Two segments of a toy dinosaur's tail are joined by a link that lets the rear one swing 12° each way. Each segment has an upright round boss, 7 mm thick at its lower end and slightly thicker at the top, and the bosses stand 20 mm apart. On the front boss the link must turn freely, in a height of 13.15 mm; on the rear one it should sit close. Between them it passes the segments' end walls, 9 and 10.3 mm behind the front boss. The front wall's opening flares and stops the link at 12°; the rear wall's slot, 8.2 mm wide at the link's foot and 3.4 mm at its top, keeps the link in line with the rear segment. A hand may press with 5 N on the tail's tip, 142 mm behind the front boss, and the tail must not sag. One goes in each of 100,000 toys a year, unlubricated after the first grease.

The tail's overhang decides the shape. Halfway along the link, 5 N at the tip makes 5 × 132 = 660 N mm. A flat strip of 8 × 2.4 mm would see 660 / 7.7 = 86 MPa, more than acetal stands. So a spine 3.2 mm wide stands on the strip and brings it to the full 13 mm height. The stress falls to about 6 MPa.

The two rings are 13 mm tall as well. Long rings on long bosses resist tilting, and that keeps the tail level.

The front bore is 7.2 mm and turns freely. The rear one is 7.1 mm and sits closer. Both widen upward with the mould's draft, as the bosses do, so the play is the same over the whole height. The rings' walls are 1.6 to 1.9 mm thick.

Acetal runs on the plastic bosses with little friction, and the link is one plain moulding.

The model, in FreeCAD:

```python
"""Tail hinge."""

import math
import FreeCAD as App
import Part
from FreeCAD import Vector

SEAM = 0.1  # the rear bore's play on its diameter; the front bore has twice this
DRAFT = math.tan(math.radians(0.7))
BOSS = 5.5
SPINE_W = 3.2
HINGE_L = 20
HINGE_W = 8
HINGE_T = 2.4
HINGE_H = (13, 7.5)
HINGE_PIVOT = (7, BOSS)


def oblong(x0, y0, x1, y1, z):
    return Part.makePolygon([
        Vector(x0, y0, z),
        Vector(x1, y0, z),
        Vector(x1, y1, z),
        Vector(x0, y1, z),
        Vector(x0, y0, z),
    ])


def drafted(x0, y0, x1, y1, z0, z1, slope=DRAFT):
    """An outline at z0 that grows toward z1; a negative slope shrinks it."""
    grow = slope * (z1 - z0)
    return Part.makeLoft([
        oblong(x0, y0, x1, y1, z0),
        oblong(x0 - grow, y0 - grow, x1 + grow, y1 + grow, z1),
    ], True, True)


def post(at, d, z0, z1, slope=DRAFT):
    """A round boss or core pin, d across at z0, that grows toward z1."""
    high = z1 - z0
    return Part.makeCone(d / 2, d / 2 + slope * high, high, Vector(*at, z0))


n = 0

high, pivot = HINGE_H[n], HINGE_PIVOT[n]
hinge = Part.makeBox(HINGE_L, HINGE_W, HINGE_T, Vector(0, -HINGE_W / 2, 0))
bosses = [post((x, 0), pivot + 4, 0, high, -DRAFT) for x in (0, HINGE_L)]
spine = drafted(0, -SPINE_W / 2, HINGE_L, SPINE_W / 2, HINGE_T, high, slope=-DRAFT)
hinge = hinge.multiFuse(bosses + [spine]).removeSplitter()
for x, play in ((0, 2 * SEAM), (HINGE_L, SEAM)):
    hinge = hinge.cut(post((x, 0), pivot + play, 0, high))

result = hinge.removeSplitter()
Part.show(result)
```
